Two jobs at a robot joint's turning output: hold the crossed roller bearing's inner ring on its seat, and give the front lip seal something to run on. Depths from the output plate's rear face.

- Plate: 113 across, with a 91.96 spigot passing through. Its rim is cut back to 110.5 over the rear 1.5, for a blade that lifts it off. Its back has recesses, 5 across and 3.5 deep, on 103 from 22.5° at 45°.
- Steel seat: front face at 2.5, outside 110.01. On 103 it has twenty M5 threads (sixteen from 11.25°, four from 0°), M3 threads opposite the recesses, and a 3 mm pin at 45°.
- The M5 screws pass through and press plate and seat together; 762 N m crosses by friction.
- Bearing inner ring: 110 bore, front at 18. A shim, 110.2 × 113 and 0.3 to 0.7 thick, is chosen at assembly.
- Seal: 113 bore, from 12.5 to 16.5, at up to 14 rpm, greased.
- 345 N m tilting moment; 500 a year.

Both jobs lie on the same cylinder, so one ring does them: a flat web between plate and seat, and a skirt that reaches back to the bearing.

The web is 2.5 thick and is squeezed by all the link's screws. The skirt is 113 outside and 110.05 inside, a wall of about 1.5 mm, and it presses on the bearing at its end. For that I take 7075-T6. It is turned with seal track and skirt bore in one chucking, and hard anodised, since a lip would wear a groove in bare aluminium.

The skirt ends at 17.5, which leaves 0.5 for the shim. Without a chosen shim, tolerances would decide whether the web or the bearing is clamped.

Eight M3 screws with small heads hold the ring before the plate goes on. Their holes are only 3.1, so that the 4.5 heads have something to sit on. The bore is 92.5 and stays clear of the plate's spigot.

Sealant goes into the skirt's bore at assembly. Without it, grease could creep between skirt and seat to the screw holes, and so get round the lip.

CAD program (CadQuery, mm):

```python
"""Clamp ring. Its skirt is the lip seal's track, and clamps the roller bearing's inner ring through a shim.

The ring's own z runs rearward from the output plate's rear face. Names that end in _Z are measured from the plate's front face, 7.5 further forward.
"""

import cadquery as cq

M5_CLEAR = 5.5
PILOT_PLAY = 0.04  # the skirt's play on the seat, as in H7/g6
K5 = 0.01  # the journal under the roller bearing
LEAD_IN, EDGE = 0.5, 0.3
SHIM_T = 0.5  # chosen at assembly from 0.3 to 0.7, in steps of 0.02
OUTPUT_D = 113
OUTPUT_CIRCLE = 103
OUTPUT_HOLES = (16, 360 / 32)  # count, start
PLATE_SCREWS = (4, 0)
PLATE_T = 7.5
SPIGOT_D = 92
ROLLER_BORE, ROLLER_Z = 110, 25.5
SKIRT_END_Z = ROLLER_Z - SHIM_T
SEAT_Z = 10
CLAMP_SCREWS = (8, 22.5)
DOWEL_SLIP = 3.1
OUTPUT_DOWEL = (1, 45)
CLAMP_SECTION = [
    (SPIGOT_D + 0.5, PLATE_T, LEAD_IN), (OUTPUT_D, PLATE_T, LEAD_IN), (OUTPUT_D, SKIRT_END_Z),
    (ROLLER_BORE + K5 + PILOT_PLAY, SKIRT_END_Z, EDGE), (ROLLER_BORE + K5 + PILOT_PLAY, SEAT_Z), (SPIGOT_D + 0.5, SEAT_Z, EDGE)]


def corners(section):
    """A half section as (radius, z from its front face), with its chamfers drawn."""
    front = min(point[1] for point in section)
    plain = [cq.Vector(point[0] / 2, point[1] - front) for point in section]
    points = []
    for k, here in enumerate(plain):
        if len(section[k]) == 2:
            points.append(here)
        else:
            points += [here + (other - here).normalized() * section[k][2] for other in (plain[k - 1], plain[(k + 1) % len(plain)])]
    return [(point.x, point.y) for point in points]


def drill(pattern, d, depth):
    count, start = pattern
    return (
        cq.Workplane("XY")
        .polarArray(OUTPUT_CIRCLE / 2, start, 360, count)
        .circle(d / 2)
        .extrude(depth)
    )


web = SEAT_Z - PLATE_T
clamp = (
    cq.Workplane("XZ")
    .polyline(corners(CLAMP_SECTION))
    .close()
    .revolve(360, (0, 0, 0), (0, 1, 0))
    .cut(drill(OUTPUT_HOLES, M5_CLEAR, web))
    .cut(drill(PLATE_SCREWS, M5_CLEAR, web))
    .cut(drill(CLAMP_SCREWS, DOWEL_SLIP, web))  # close holes, for the small heads
    .cut(drill(OUTPUT_DOWEL, DOWEL_SLIP, web))
)

result = clamp
```
